A child turns one end of a toy link, and it must stay where it is put. This part makes it click.

The turning pivot has a head of 12.4 mm with a slot right across it, 5.9 mm wide in the middle, 6.05 at both ends, and 10.4 high. The head turns in a plastic bore of 12.6 mm. From the bore's mouth the slot runs from 2.0 to 12.4 mm deep. Eight V grooves run from the mouth to 5.2 mm deep, with flanks at 50 degrees to the tangent and bottoms 6.7 mm from the axis. The mouth is a funnel, 14 mm wide.

1. Hold about 0.3 N m in both directions, at every 45 degrees.
2. Go into the slot from the side, then into the bore with the pivot, without tools.
3. Have no play at rest. Grease is allowed.
4. 40,000 pieces a year.

The slot is tall and narrow, which suits a U whose two arms press outward. It fills the slot at 5.8 mm wide and 10 high, and is 10.8 mm across the arms. The teeth sit at the arm tips, where the grooves are, and reach 6.8 mm, so they stay sprung in the grooves.

At 5.8 mm wide all over, the spring would miss need 3: with 0.12 mm of room on each side at the arms, 5.4 mm from the axis, the pivot would rock about 1.2° each way round it. So the bow has two round pips on each flat side, 0.15 mm high and 2 mm to either side of the middle. They make it 6.1 mm wide where the slot has 5.95, so they stay squeezed and take up the play. A thumb can still push it in, with 30 N by my estimate.

Between clicks each tooth is pushed in 0.5 mm, and I estimate 16 N there. The torque peaks a little earlier, where the flank ends and the tooth's round nose begins: 0.4 mm in, at 13 N. Two teeth give 2 x 13 x tan 50° x 6.3 mm = 0.20 N m. Greased friction of about 0.12 on the flanks raises tan 50° = 1.19 to 1.53, and on the slot's walls it divides that by 1 - 0.12 x 1.53. That brings the torque to about 0.3.

The arms taper from 2 mm at the root to 1 at the tip, which spreads the bending. At the root it is 16 x 7.4 / (5.8 x 2²/6) = 31 MPa, which acetal springs back from. The bow between them is 2.3 mm thick. The teeth fall away below their crests, so the funnel can squeeze them in. The spring is moulded in one piece; force and torque are to be tested.

The model, in CadQuery:

```python
"""Detent spring. A U of tapered arms, with a tooth on each and its tips on z = 0, which lies 2.2 mm below the bore's mouth; they click round the bore in steps of 45 degrees, and hold about 0.3 N m greased."""

import math
import cadquery as cq

TOOTH_NOSE = 0.3
DETENT_TIP = 6.8
DETENT_TOOTH = 2.6
DETENT_FLANK = 50
DETENT_L, DETENT_W, DETENT_H = 10.8, 5.8, 10
DETENT_T, DETENT_ROOT, DETENT_BOW = 1, 2, 2.3  # thickness of its arms at tip and root, and of the bow between them
DETENT_OUTER_R, DETENT_INNER_R = 4.8, 3.2
DETENT_CREST, DETENT_LEAD = 0.6, 0.6  # a tooth has its full height for that length at the arm's tip, and falls by that much from there
DETENT_PIP, DETENT_PIP_R, DETENT_PIP_AT = 0.15, 0.8, 2  # height and radius of the pips that grip the slot, and how far they lie from the bow's middle


def v_teeth(count, reach, flank, depth, nose=TOOTH_NOSE):
    """V teeth round z, the first on +x. Their flanks lie where those of a tooth with its tip at that reach do, whatever their own nose."""
    apex = reach + TOOTH_NOSE * (1 / math.cos(math.radians(flank)) - 1)
    half = depth / math.tan(math.radians(flank))
    tooth = (
        cq.Sketch()
        .polygon([(apex, 0), (apex - depth, half), (apex - depth, -half), (apex, 0)])
        .vertices(">X")
        .fillet(nose)
        .reset()
    )
    row = [tooth.moved(cq.Location((0, 0, 0), (0, 0, 1), 360 * i / count)) for i in range(count)]
    return cq.Workplane("XY").placeSketch(*row)


# lead-in
foot, rise = DETENT_TIP - DETENT_LEAD, DETENT_LEAD / (DETENT_TOOTH - DETENT_CREST)
lead_in = (
    cq.Workplane("YZ")
    .polyline([(0, -DETENT_TOOTH), (foot, -DETENT_TOOTH), (foot + rise * DETENT_TOOTH, 0), (0, 0)])
    .close()
    .revolve(360, (0, 0, 0), (0, 1, 0))
)
teeth = v_teeth(2, DETENT_TIP, DETENT_FLANK, 1.7).extrude(-DETENT_TOOTH).intersect(lead_in)

x, floor = DETENT_L / 2, DETENT_BOW - DETENT_H
gap = (
    cq.Workplane("XZ")
    .polyline([(DETENT_T - x, 0), (DETENT_ROOT - x, floor), (x - DETENT_ROOT, floor), (x - DETENT_T, 0)])
    .close()
    .extrude(DETENT_W, both=True)
    .faces("<Z")
    .edges("|Y")
    .fillet(DETENT_INNER_R)
)

# pips on the bow's flat sides
pips = (
    cq.Workplane("XY", origin=(0, 0, DETENT_BOW / 2 - DETENT_H))
    .rarray(2 * DETENT_PIP_AT, DETENT_W + 2 * (DETENT_PIP - DETENT_PIP_R), 2, 2)
    .sphere(DETENT_PIP_R)
)

spring = (
    cq.Workplane("XY", origin=(0, 0, -DETENT_H))
    .box(DETENT_L, DETENT_W, DETENT_H, centered=(True, True, False))
    .faces("<Z")
    .edges("|Y")
    .fillet(DETENT_OUTER_R)
    .cut(gap)
    .union(teeth)
    .union(pips)
)

result = spring
```
